- Purpose: locks a syringe's plunger to its drive, and lets laboratory staff free it with their fingers.
- Thread in the drive's finger: M3, horizontal, running from the nose, 9.5 mm ahead of the plunger's axis, to 2 mm ahead of it.
- Plunger end: a 3.96 mm steel ball in a 4 mm hole, centred on the thread's axis. The rod must still find its own line with the syringe before it is locked.
- Pushing is carried by the floor of the hole. The screw only has to hold a 15 N upward pull while the syringe refills.
- Splashes of buffer, dilute acid and bleach are possible.
- 50 are needed each year.

A flat point would touch the ball at one spot and could let it slide up. I give the screw a cup 1.8 mm wide. It closes round the side of the ball, centres on it, and leaves the rod free to align until it is tight.

With 0.1 N m from the fingers, an M3 screw presses with roughly 0.1 / (0.2 × 0.003) = 170 N, far above what a 15 N pull asks. A knurled head 11 mm across and 4 mm thick makes that easy.

The shank is 8 mm long, so when the cup seats, the head is still about 0.25 mm off the finger's nose and all the force goes into the ball. A 2.3 mm neck under the head gives the threading tool its run-out. Stainless 303 would turn more easily, but the sulphur in it lets splashes of bleach and acid pit it, so the screw must be made of 316. The whole screw still comes off the bar in one chucking.

The part in OpenSCAD (millimetres):

```openscad
// Thumbscrew, drawn upright with its head on top: z = 0 is the head's underside, and the cup is at the lower end. In use it lies horizontal.

$fn = 96;

thumb_d = 11;
thumb_h = 4;
thumb_m = 3;
thumb_l = 8;
thumb_neck_d = 2.3;
thumb_neck_l = 1.2;
thumb_cup_d = 1.8;  // its cup point grips the plunger's ball

// Revolves an outline of [diameter, z] about z.
module turn(profile) {
    rotate_extrude()
        polygon([for (p = profile) [p[0] / 2, p[1]]]);
}

thumbscrew = [
    [0, thumb_cup_d / 2 - thumb_l],
    [thumb_cup_d, -thumb_l],
    [thumb_m - 0.8, -thumb_l],
    [thumb_m, 0.4 - thumb_l],
    [thumb_m, -thumb_neck_l],
    [thumb_neck_d, -thumb_neck_l],
    [thumb_neck_d, 0],
    [thumb_d - 0.8, 0],
    [thumb_d, 0.4],
    [thumb_d, thumb_h - 0.4],
    [thumb_d - 0.8, thumb_h],
    [0, thumb_h]
];  // the head's rim is knurled

turn(thumbscrew);
```
